On a six-rotor drone, the upper hub plate closes the arm clamps and carries the electronics and battery posts. With the hub's axis as origin and x along one arm, each of six arms brings M3 screws up from below at 39.5 and 99.5 mm along it and 16 mm to either side; a flight controller needs M3 points at 31.8 mm radius on the x and y axes; battery posts stand at (±33, ±8.4) and (±22.5, ±95.3) mm; and a power ring needs M3 points at 62.9 mm radius at 84.4°, 204.4° and 324.4°, and at 49 mm radius at 36.5°, 156.5° and 276.5°. Landing puts up to 39 N·m into an arm, shared with a second plate 30 mm below, the batteries press with 24 N at full thrust, and the yearly need is 1,000.

The 24 arm screws end here, so the plate has to hold their nuts. I choose 2.5 mm 7075-T6, routed because a laser can leave fine cracks along this alloy's edges, with 4.4 mm holes reamed for knurled press nuts. A wrench is then needed only from below.

Ribs 8 mm wide run along both sides of each arm. They take the plate's 1,200 N share of the landing couple at 30 MPa of direct stress.

The controller and the inner battery posts need eight points near the middle. I let the central opening follow them, leaving a lug of 4 mm radius round each, so cables can pass between. The outer posts fall on the rim, which is about 8 mm wide, so round pads of 5.2 mm radius widen it there.

Three power-ring points lie over open bays and get tabs 8.8 mm wide. The other three sit beside a bay's inner corner, which is rounded to 12 mm to leave metal round the hole.

CAD program (build123d, mm):

```python
"""Top hub plate."""

from collections import defaultdict
from math import acos, atan2, cos, radians, sin, tan
from build123d import *

HUB_T = ISOLATOR_T = 2.5  # plate thickness; only HUB_T is used here
SCREW_HOLE, NUT_HOLE = 3.4, 4.4
PAD_R = 4
CORNER_R = 1.2  # least inside corner, for a 2 mm router bit
BOOMS = 6
SECTOR = 360 / BOOMS
CLAMP_PITCH = 32
HUB_FLAT, HUB_CORNER_R = 103.5, 3
HUB_CLAMPS = (39.5, 99.5)
RIB_IN, RIB_OUT = 12, 20  # a rib's edges, from the boom's axis
WINDOW_IN, WINDOW_OUT = 43, 97.5
BAY_IN = 52
TOP_BAY_OUT, TOP_CORNER_R, TOP_BAY_R = 91.5, 1.6, (4.5, 12)
CONTROLLER_CIRCLE = 63.6  # MikroKopter flight controller, 45 mm hole square
TAB_AT, TAB_W, TAB_ROOT_R = (57.3, 26), 8.8, 1.5  # power ring: three tabs ...
POWER_HOLE_R, POWER_HOLE_ANGLE = 49, 36.5  # ... and three holes
RIM_PAD_R = 5.2
OPENING_CORNERS = [(28.6, 4.9, CORNER_R), (22.5, 19, 8.5), (9.7, 31, 5)]  # centre and radius, one quarter
TRAY_IN, TRAY_OUT = (8.4, 33), (95.3, 22.5)  # standoffs


def corners(sketch):
    """The vertices at which a sketch's outline has a kink."""
    ways = defaultdict(list)
    for edge in sketch.edges():
        for end in (0, 1):
            ways[tuple(round(v, 3) for v in edge @ end)].append(edge % end)
    kinks = [Vector(at) for at, (a, b) in ways.items() if abs(a.dot(b)) < 0.9999]
    return [v for v in sketch.vertices() if any((Vector(v) - at).length < 0.01 for at in kinks)]


def belt(*wheels):
    """The face inside a belt led anticlockwise round circles (x, y, radius); a negative radius is a hollow."""
    runs = []
    for (*a, ra), (*b, rb) in zip(wheels, wheels[1:] + wheels[:1]):
        span = Vector(*b) - Vector(*a)
        angle = atan2(span.Y, span.X) - acos((ra - rb) / span.length)
        out = Vector(cos(angle), sin(angle))
        runs.append(Edge.make_line(Vector(*a) + out * ra, Vector(*b) + out * rb))
    bends = [Edge.make_tangent_arc(a @ 1, a % 1, b @ 0) for a, b in zip(runs, runs[1:] + runs[:1])]
    return Face(Wire([edge for pair in zip(runs, bends) for edge in pair]))


def rounded(*points, inset=0):
    """A polygon whose corners (x, y, radius), listed anticlockwise, are rounded; inset moves its sides inward."""
    spots = [Vector(x, y) for x, y, _ in points]
    wheels = []
    for k, (_, _, radius) in enumerate(points):
        back, ahead = (spots[k - 1] - spots[k]).normalized(), (spots[(k + 1) % len(spots)] - spots[k]).normalized()
        centre = spots[k] + (back + ahead).normalized() * ((radius + inset) / sin(radians(back.get_angle(ahead) / 2)))
        wheels.append((centre.X, centre.Y, radius if ahead.cross(back).Z > 0 else -radius))
    return belt(*wheels)


def turned(points, angle):
    """Points (x, y, radius), turned about the origin."""
    return [(*tuple(Vector(x, y).rotate(Axis.Z, angle))[:2], radius) for x, y, radius in points]


def both_sides(points):
    """Points (x, y, radius) listed anticlockwise above the x axis, and their mirror images below it."""
    return [*points, *[(x, -y, radius) for x, y, radius in points[::-1] if y]]


def all_quarters(points):
    """Points (x, y, radius) listed anticlockwise in the first quarter, and their mirror images in the others."""
    return both_sides([*points, *[(-x, y, radius) for x, y, radius in points[::-1] if x]])


def bay_half(reach):
    """Half the width of a bay's window at this distance from the hub's centre."""
    return reach * tan(radians(SECTOR / 2)) - RIB_OUT / cos(radians(SECTOR / 2))


def clamp_screws(stations):
    """Where the screws of clamps at these places along a boom stand."""
    return [(x, side * CLAMP_PITCH / 2) for x in stations for side in (-1, 1)]


TRAY_FEET = [(x, side * y) for x, y in (TRAY_IN, TRAY_OUT) for side in (-1, 1)]

rim = [(HUB_FLAT, -RIB_OUT, HUB_CORNER_R), (HUB_FLAT, RIB_OUT, HUB_CORNER_R)]
outline = rounded(*[point for k in range(BOOMS) for point in turned(rim, k * SECTOR)])
notch, shoulder, gusset = OPENING_CORNERS
opening = belt(*all_quarters([
    (CONTROLLER_CIRCLE / 2, 0, -PAD_R), notch, (*TRAY_IN[::-1], -PAD_R), shoulder, gusset, (0, CONTROLLER_CIRCLE / 2, -PAD_R),
]))
tab_bay, plain_bay = (rounded(
    (TOP_BAY_OUT, -bay_half(TOP_BAY_OUT), TOP_CORNER_R),
    (TOP_BAY_OUT, bay_half(TOP_BAY_OUT), TOP_CORNER_R),
    (BAY_IN, bay_half(BAY_IN), radius),
    (BAY_IN, -bay_half(BAY_IN), TOP_BAY_R[0]),
) for radius in TOP_BAY_R)
with BuildPart() as plate:
    with BuildSketch() as plan:
        add(outline)
        add(opening, mode=Mode.SUBTRACT)
        with PolarLocations((WINDOW_IN + WINDOW_OUT) / 2, BOOMS):
            RectangleRounded(WINDOW_OUT - WINDOW_IN, 2 * RIB_IN, TOP_CORNER_R, mode=Mode.SUBTRACT)
        with PolarLocations(0, BOOMS // 2, SECTOR / 2):
            add(plain_bay, mode=Mode.SUBTRACT)
        with PolarLocations(0, BOOMS // 2, -SECTOR / 2):
            add(tab_bay, mode=Mode.SUBTRACT)
        with PolarLocations(0, BOOMS // 2, SECTOR):
            SlotArc(Edge.make_line((TAB_AT[0], RIB_OUT - CORNER_R), TAB_AT), TAB_W)
        with PolarLocations(0, 2, 90), Locations(*TRAY_FEET[2:]):
            Circle(RIM_PAD_R)
        fillet(corners(plan), TAB_ROOT_R)
    extrude(amount=HUB_T)
    with PolarLocations(0, BOOMS), Locations(*clamp_screws(HUB_CLAMPS)):
        Hole(NUT_HOLE / 2)
    with PolarLocations(0, 2, 90), Locations(*TRAY_FEET):
        Hole(SCREW_HOLE / 2)
    with PolarLocations(CONTROLLER_CIRCLE / 2, 4):
        Hole(SCREW_HOLE / 2)
    with PolarLocations(0, BOOMS // 2, SECTOR), Locations(TAB_AT):
        Hole(SCREW_HOLE / 2)
    with PolarLocations(POWER_HOLE_R, BOOMS // 2, POWER_HOLE_ANGLE):
        Hole(SCREW_HOLE / 2)

result = plate.part
```
